Where a data cable leaves its metal plug it must not kink: installers turn it down to a 25 mm radius right behind the plug. This part eases the bend.

- Cable: PVC jacket, 4.4 mm across. Datum: cable axis, and x from the plug's stop, negative toward the cable.
- Plug: two halves close round the axis. Rear wall x −9…−8.2 with a 5.7 mm hole; behind the wall a groove x −8.2…−6.9, 8.0 wide and 5.8 high. The part is held there and may not turn.
- A release strap slides past, 4.3 mm from the axis, then surrounds the cable. Outside the plug, stay within 7.5 mm diameter and ahead of x −45.
- It is on the cable before the plug is closed.
- The cable's pull is taken by its braid, not here.
- 400,000 a year; 0–70 °C.

It has to grip a soft jacket and bend with it, so it is TPU, moulded directly on the cable; no assembly step or glue is needed.

Outside the plug it is 28 mm long: 6.8 across up to x −19.3, then tapering to 5.8 at the end. The wall falls from 1.2 to 0.7, and the grooves run on to x −34.8, so that the boot stays soft almost to the free cable; a plain collar of 2.2 closes the end. Five grooves would end at x −29.8, and the plain 7.2 mm after them would be several times as stiff as the grooved stretch.

Seven grooves, 0.9 wide at 2.5 pitch, soften the tapered part. Each is cut from two opposite sides down to the jacket and leaves two webs 1.8 wide. Each is turned a quarter from the last, so the boot bends in both planes. All of them draw with the tool's halves.

A neck of 5.7 passes the plug's rear wall. Behind it an oval flange, 7.8 x 5.7 and 1.1 thick, lies in the groove with 0.1 at each end. The neck's hole cannot let it out, and its flats stop it turning.

The part in CadQuery (millimetres):

```python
"""Boot. x runs from the plug's stop; the cable's axis lies at y = 0, z = -6."""

import cadquery as cq

REAR_X = -9.0
SEAM_Z = -6.0
WALL = 0.8
GAP = 0.05
BULKHEAD_X = (-6.9, -2.6)
CABLE_D = 4.4
BOOT_D, BOOT_END_D, BOOT_X = 6.8, 5.8, -37.0
GROOVE_X, GROOVE_PITCH, GROOVES, GROOVE_W, WEB_W = -19.3, 2.5, 7, 0.9, 1.8
BOOT_NECK_D, FLANGE_W = 5.7, 7.8


def section(x):
    """A workplane across the cable's axis."""
    return cq.Workplane("YZ", origin=(x, 0, SEAM_Z))


front, flange_x = REAR_X - GAP, (REAR_X + WALL + 2 * GAP, BULKHEAD_X[0] - 2 * GAP)
boot = (
    cq.Workplane("XY", origin=(0, 0, SEAM_Z))
    .polyline([(BOOT_X, 0), (front, 0), (front, BOOT_D / 2), (GROOVE_X, BOOT_D / 2), (BOOT_X, BOOT_END_D / 2)])
    .close()
    .revolve(360, (0, 0, 0), (1, 0, 0))
)

# Flex grooves, each pair a quarter turn from the last
groove = cq.Workplane("XY").rarray(1, WEB_W + BOOT_D, 1, 2).box(GROOVE_W, BOOT_D, 2 * BOOT_D)
for k in range(GROOVES):
    boot = boot.cut(
        groove.rotate((0, 0, 0), (1, 0, 0), 90 * (k + 1)).translate((GROOVE_X - k * GROOVE_PITCH, 0, SEAM_Z))
    )

# Neck and flange, which the shells trap
neck = section(front).circle(BOOT_NECK_D / 2).extrude(flange_x[0] - front)
flange = section(flange_x[0]).slot2D(FLANGE_W, BOOT_NECK_D).extrude(flange_x[1] - flange_x[0])
cable = section(BOOT_X).circle(CABLE_D / 2).extrude(-BOOT_X)

result = boot.union(neck).union(flange).cut(cable)
```
